- Joins a robot thumb to its mount. It is the only hinge there, and must also open the thumb again after a line has bent it.
- Motion: 0 to 70°, many times a lesson.
- Datum: the joint's centre, with the thumb straight along z.
- Seats: a pocket 5.5 x 5.5 mm centred at z = -5.6 in the mount, and another at z = 6.1 in the thumb. Both are 12.5 wide across the hinge, and a 2.5 slot leads from each to the joint.
- The link slides in from the side. A bush then closes the mount's pocket; the thumb's stays open, but has a 2.2 mm channel between two ribs at mid-width.
- With the thumb straight, it must press it back on its stop with at least 4 N mm.
- At 70° it may resist with 60 N mm at most.
- 5,000 a year; dry rooms, pupils' hands.

A hinge that is also a spring, and survives pupils, suggests one piece of rubber. I choose 80 Shore A silicone, compression-moulded.

The neck is 2.5 mm thick and 12.5 wide. With a modulus near 10 MPa and about 5 mm of bending length, it gives 10 x 16.3 / 5 = 33 N mm a radian; I allow 30 to 40.

Straight, the link must still push. So it is moulded with an 8° backward bend, which the straight seats take out: 30 x 0.14 = 4.2 N mm at least, just over the 4 asked. At 70° it is bent 78° in all, and resists with 40 x 1.36 = 54 N mm at most.

The heads are 5.8 mm square, squeezed by 0.3 in their pockets, so they do not rattle. Only the thumb's pocket stays open, so only that head has a ridge, over its back and its end, which snaps into the channel. Fillets of 1.2 mm where neck meets heads spread the strain.

The model, in OpenSCAD:

```openscad
// Thumb base link.

$fn = 96;

LOWER = 0;
UPPER = 1;
CHANNEL = 2.2;

width = 12.5;
neck = 2.5;
head = 5.8;
reach = [5.6, 6.1];
preload = 8;

HEAD_H = 5.8;
HEAD_R = 1.8;
NECK_FILLET = 1.2;
LINK_CHAMFER = 0.5;

// a ridge over the head's back and end, which snaps in between the channel's ribs
BARB_R = 3.25;
BARB_FOOT = 2.6;
BARB_SHIFT = 0.45;

ends = [180 - preload, 0];
eps = 0.0001;

function place(end, p) =
    let (a = ends[end])
    [p.x * cos(a) - p.y * sin(a), p.x * sin(a) + p.y * cos(a)];

// The neck's sides run from its middle to a root in each head.
function middle(end, side) = [(end == UPPER ? 1 : -1) * side * neck / 2, 0];
function along(end, side) =
    let (d = place(end, [side * neck / 2, reach[end]]) - middle(end, side))
    d / norm(d);
function outward(end, side) =
    let (u = along(end, side))
    side * [u.y, -u.x];

// Rounded corners are [centre, radius], with a negative radius for inner ones.
function bend(side) =
    let (
        r = side * NECK_FILLET,
        n1 = outward(UPPER, side),
        n2 = outward(LOWER, -side)
    )
    [middle(UPPER, side) - r * (n1 + n2) / (1 + n1 * n2), r];

function head_corner(end, x, y) =
    [place(end, [x * (head / 2 - HEAD_R), reach[end] + y * (HEAD_H / 2 - HEAD_R)]), HEAD_R];

function neck_fillet(end, side) =
    let (
        m = middle(end, side),
        u = along(end, side),
        n = outward(end, side),
        d = head_corner(end, side, -1)[0] - m,
        h = d * n - NECK_FILLET,
        t = d * u - sqrt(pow(HEAD_R + NECK_FILLET, 2) - h * h)
    )
    [m + NECK_FILLET * n + t * u, -NECK_FILLET];

function head_corners(end) = [
    neck_fillet(end, 1),
    head_corner(end, 1, -1),
    head_corner(end, 1, 1),
    head_corner(end, -1, 1),
    head_corner(end, -1, -1),
    neck_fillet(end, -1)
];

// Two heads on a neck, as moulded, counterclockwise.
corners = concat([bend(1)], head_corners(UPPER), [bend(-1)], head_corners(LOWER));

// Direction of the outward normal where corner a runs into corner b.
function joint(a, b) =
    let (d = b[0] - a[0])
    atan2(d.y, d.x) - acos(max(-1, min(1, (a[1] - b[1]) / norm(d))));

// Arcs that touch share a single point.
function touching(a, b) = norm(b[0] - a[0]) < abs(a[1] - b[1]) + eps;

function link_outline(inset = 0) = [
    for (i = [0 : len(corners) - 1])
        let (
            before = corners[(i + len(corners) - 1) % len(corners)],
            c = corners[i],
            after = corners[(i + 1) % len(corners)],
            start = joint(before, c),
            sweep = (joint(c, after) - start + 900) % 360 - 180,
            steps = max(2, ceil(abs(sweep) * $fn / 360))
        )
        for (k = [(touching(before, c) ? 1 : 0) : steps])
            let (a = start + sweep * k / steps)
            c[0] + (c[1] - inset) * [cos(a), sin(a)]
];

module link_body() {
    outer = link_outline();
    inner = link_outline(LINK_CHAMFER);
    n = len(outer);
    z = width / 2;

    polyhedron(
        points = concat(
            [for (p = inner) [p.x, p.y, -z]],
            [for (p = outer) [p.x, p.y, -z + LINK_CHAMFER]],
            [for (p = outer) [p.x, p.y, z - LINK_CHAMFER]],
            [for (p = inner) [p.x, p.y, z]]
        ),
        faces = concat(
            [[for (i = [0 : n - 1]) i]],
            [[for (i = [n - 1 : -1 : 0]) 3 * n + i]],
            [for (k = [0 : 2], i = [0 : n - 1])
                [k * n + i, (k + 1) * n + i, (k + 1) * n + (i + 1) % n]],
            [for (k = [0 : 2], i = [0 : n - 1])
                [k * n + i, (k + 1) * n + (i + 1) % n, k * n + (i + 1) % n]]
        ),
        convexity = 6
    );
}

module barb() {
    rotate([90, 0, 0])
        rotate_extrude()
            polygon([
                [0, -CHANNEL / 2],
                [BARB_FOOT, -CHANNEL / 2],
                [BARB_R, -0.2],
                [BARB_R, 0.2],
                [BARB_FOOT, CHANNEL / 2],
                [0, CHANNEL / 2]
            ]);
}

union() {
    rotate([90, 0, 0])
        link_body();
    translate([-BARB_SHIFT, 0, reach[UPPER] + BARB_SHIFT])
        barb();
}
```
